- Closes the side opening of the cable duct in a robot's turret. Fitters open it to reach the cables.
- Positions are (x, z) in mm on the duct's milled wall, x from the turret's axis and z up from the robot's foot.
- Opening: x -98 to 104, z 230 to 270.
- Wall: z 214 to 286, with a rounded hump between x -14 and 122 that peaks at about (49, 315).
- M5 threads for the cover alone: (18, 222), (112, 226), (45, 304), (-18, 278).
- M5 threads shared with a hose bracket: (-107, 230), (-107, 274). Shared with a hose holder: (69, 284), (115, 284).
- An M10 screw plug sits at (-81, 260), with its nut behind.
- Splashed with coolant, IP54. 1,500 a year.

This is a flat lid that also lies under two hose fixings. I cut it from 3 mm DC01 sheet by laser, without bends, then tumble and powder coat it.

The outline runs from x -116 to 122 and starts at z 215, so it overlaps the opening by at least 15 mm all round for a bead of liquid gasket. On the right it rises over the hump to take in the upper screw and the hose holder. A plain rectangle of that height would stand free above the wall on the left.

All eight thread positions get 5.5 mm holes. Bracket and holder are clamped through the sheet into the casting, so the hose does not pull on the lid itself. The widest gap between neighbouring screws is 125 mm, along the lower edge. The plug has an 11 mm hole.

CAD program (build123d, mm):

```python
"""Duct side cover, drawn flat: y here is the height z on the duct's wall, and the face at z = 0 lies on that wall."""

import math
from typing import NamedTuple
from build123d import *

ADD = Mode.ADD
CUT = Mode.SUBTRACT
PITCH = {3: 0.5, 4: 0.7, 5: 0.8, 6: 1, 8: 1.25, 10: 1.5, 16: 2, 20: 2.5}
CLEAR = {3: 3.4, 4: 4.5, 5: 5.5, 6: 6.6, 8: 9, 10: 11, 16: 18}
AXES = {"X": Vector(1, 0, 0), "Y": Vector(0, 1, 0), "Z": Vector(0, 0, 1)}


def corners(points, r=0):
    """A polygon (u, v[, r]) with its corners rounded."""
    if sum(a[0] * b[1] - a[1] * b[0] for a, b in zip(points, points[1:] + points[:1])) < 0:
        points = points[::-1]
    circles = []
    for before, p, after in zip(points[-1:] + points[:-1], points, points[1:] + points[:1]):
        here = Vector(*p[:2])
        a, b = (here - Vector(*before[:2])).normalized(), (Vector(*after[:2]) - here).normalized()
        radius = math.copysign(p[2] if len(p) > 2 else r, a.cross(b).Z)
        centre = here + Vector(-a.Y - b.Y, a.X + b.X) * (radius / (1 + a.dot(b)))
        circles.append((centre.X, centre.Y, radius))
    return circles


def rect(u0, u1, v0, v1, r=0):
    return corners([(u0, v0), (u1, v0), (u1, v1), (u0, v1)], r)


def disc(d, at=(0, 0)):
    return [(*at, d / 2)]


def polar(r, angle, at=(0, 0)):
    return at[0] + r * math.cos(math.radians(angle)), at[1] + r * math.sin(math.radians(angle))


def moved(items, at, angle=0):
    """Spots or an outline, turned and then shifted."""
    return [(*polar(v, angle + 90, polar(u, angle, at)), *rest) for u, v, *rest in items]


def bearings_of(outline):
    """For each circle, the angles at which the outline meets it and leaves it."""
    leave = [math.degrees(math.atan2(b[1] - a[1], b[0] - a[0]) - math.acos((a[2] - b[2]) / math.dist(a[:2], b[:2])))
             for a, b in zip(outline, outline[1:] + outline[:1])]
    return [(a, a + (b - a) % 360 if c[2] > 0 else a - (a - b) % 360) for c, a, b in zip(outline, leave[-1:] + leave[:-1], leave)]


def sketch(outline):
    """The face inside an outline, on XY."""
    if len(outline) == 1:
        return Face(Wire([Edge.make_circle(outline[0][2], Plane((*outline[0][:2], 0)))]))
    arcs = [[Vector(*polar(r, t, (u, v))) for t in (a, (a + b) / 2, b)] for (u, v, r), (a, b) in zip(outline, bearings_of(outline))]
    edges = []
    for arc, following in zip(arcs, arcs[1:] + arcs[:1]):
        if (arc[0] - arc[2]).length > 1e-6:
            edges.append(Edge.make_three_point_arc(*arc))
        edges.append(Edge.make_line(arc[2], following[0]))
    return Face(Wire(edges))


def across(axis, level):
    return {"X": Plane.YZ.offset(level), "Y": Plane.XZ.offset(-level), "Z": Plane.XY.offset(level)}[axis]


def sign(side):
    return 1 if side[0] == "+" else -1


def on(side, level, spot=(0, 0), turn=0):
    """A place on a face that looks toward side; its z points out of the metal."""
    plane = across(side[1], level)
    return Plane(plane.from_local_coords(spot), plane.x_dir, AXES[side[1]] * sign(side)).location * Rot(0, 0, turn)


def pad(outline, axis, start, end, mode=ADD):
    extrude(across(axis, min(start, end)) * sketch(outline), abs(end - start), dir=AXES[axis], mode=mode)


def spin(profile, axis="Z", at=(0, 0), mode=ADD):
    """Revolves (diameter, level[, corner radius]) about an axis."""
    place = on("+" + axis, 0, at)
    half = sketch(corners([(d / 2, *rest) for d, *rest in profile]))
    revolve(place * (Plane.XZ * half), Axis(place.position, AXES[axis]), mode=mode)


def turned(profile):
    with BuildPart() as body:
        spin(profile)
    return body.part


class Holes(NamedTuple):
    """Drilled, tapped ("tap" blind, "thread" through) or reamed holes; sink is a spot face (diameter, height) over the level."""
    side: str
    level: float
    spots: list
    d: float
    depth: float
    kind: str = "drill"
    sink: tuple = ()

    @property
    def drill(self):
        return {"drill": self.d, "ream": round(self.d - 0.2, 1)}.get(self.kind) or round(self.d - PITCH[self.d] + 0.01, 1)

    @property
    def drilled(self):
        return self.depth + (3 * PITCH[self.d] if self.kind == "tap" else 1 if self.kind == "ream" else 0)

    def places(self, lift=0):
        return [on(self.side, self.level + sign(self.side) * lift, spot) for spot in self.spots]

    def tools(self):
        profile = [(0, self.sink[1]), self.sink, (self.sink[0], 0)] if self.sink else [(0, 0)]
        profile += [(self.d, 0), (self.d, -self.depth)]
        if self.drilled > self.depth:
            profile += [(self.drill, -self.depth), (self.drill, -self.drilled)]
        tool = turned(profile + [(0, -self.drilled - self.drill / 2 * math.tan(math.radians(20)))])
        return [place * tool for place in self.places()]

    def through(self, thickness, sink=()):
        """The matching clearance holes of a piece that lies on these."""
        return Holes(self.side, self.level + sign(self.side) * thickness, self.spots, CLEAR[self.d], thickness + 1, sink=sink)

    def threads(self):
        return [{"male": False, "d": self.d, "pitch": PITCH[self.d], "from": list(a.position), "to": list(b.position)}
                for a, b in zip(self.places(), self.places(-self.depth))]


def machine(*features):
    add([tool for feature in features for tool in feature.tools()], mode=CUT)


BEND_RADIUS, BEND_K = 1.5, 0.43


def allowance(angle, t):
    return math.radians(abs(angle)) * (BEND_RADIUS + BEND_K) * t


class Sheet(NamedTuple):
    """A blank on XY with its windows, drilled holes and bends (outermost first)."""
    t: float
    outline: list
    windows: list = []
    holes: list = []
    bends: list = []


def punched(size, spots):
    return [disc(CLEAR[size], spot) for spot in spots]


def fold(flat, bend, t):
    a, b, width = Vector(*bend.start), Vector(*bend.end), allowance(bend.angle, t)
    line, length = Plane(a, b - a, (0, 0, 1)), (b - a).length
    zone = line * Solid.make_box(length + 0.2, width, t, Plane((-0.1, -width / 2, 0)))
    beyond = line.from_local_coords((length / 2, width / 2 + 1, t / 2))
    rest, flange = sorted(flat.cut(zone).solids(), key=lambda s: s.is_inside(beyond))
    hinge = Axis(line.from_local_coords((0, -width / 2, (BEND_RADIUS + 1) * t if bend.angle > 0 else -BEND_RADIUS * t)), (b - a) * bend.angle)
    with BuildPart() as folded:
        add(rest)
        revolve(line * (across("Y", -width / 2) * sketch(rect(0, length, 0, t))), hinge, abs(bend.angle))
        add(flange.translate(-line.y_dir * width).rotate(hinge, abs(bend.angle)))
    return folded.part


HOLDER_SPOTS = [(-23, 0), (23, 0)]
DUCT_SIDE = -250
DOOR_HOLDER = ((92, 284), 0)
DOOR_SPOTS, BRACKET_SPOTS = [(18, 222), (112, 226), (45, 304), (-18, 278)], [(-107, 230), (-107, 274)]
DOOR_TAPS = Holes("-Y", DUCT_SIDE, DOOR_SPOTS + BRACKET_SPOTS + moved(HOLDER_SPOTS, *DOOR_HOLDER), 5, 10, "tap")
DOOR_PLUG_AT = (-81, 260)
DUCT_DOOR_COVER = Sheet(3, corners([(-116, 215), (122, 215), (122, 294), (45, 317, 30), (-6, 286, 20), (-116, 286)], 4), punched(5, DOOR_TAPS.spots) + punched(10, [DOOR_PLUG_AT]))
sheet = DUCT_DOOR_COVER

with BuildPart() as blank:
    pad(sheet.outline, "Z", 0, sheet.t)
    for window in sheet.windows:
        pad(window, "Z", 0, sheet.t, CUT)
    machine(*sheet.holes)
    for bend in sheet.bends:
        add(fold(blank.part, bend, sheet.t), mode=Mode.REPLACE)

result = blank.part
```
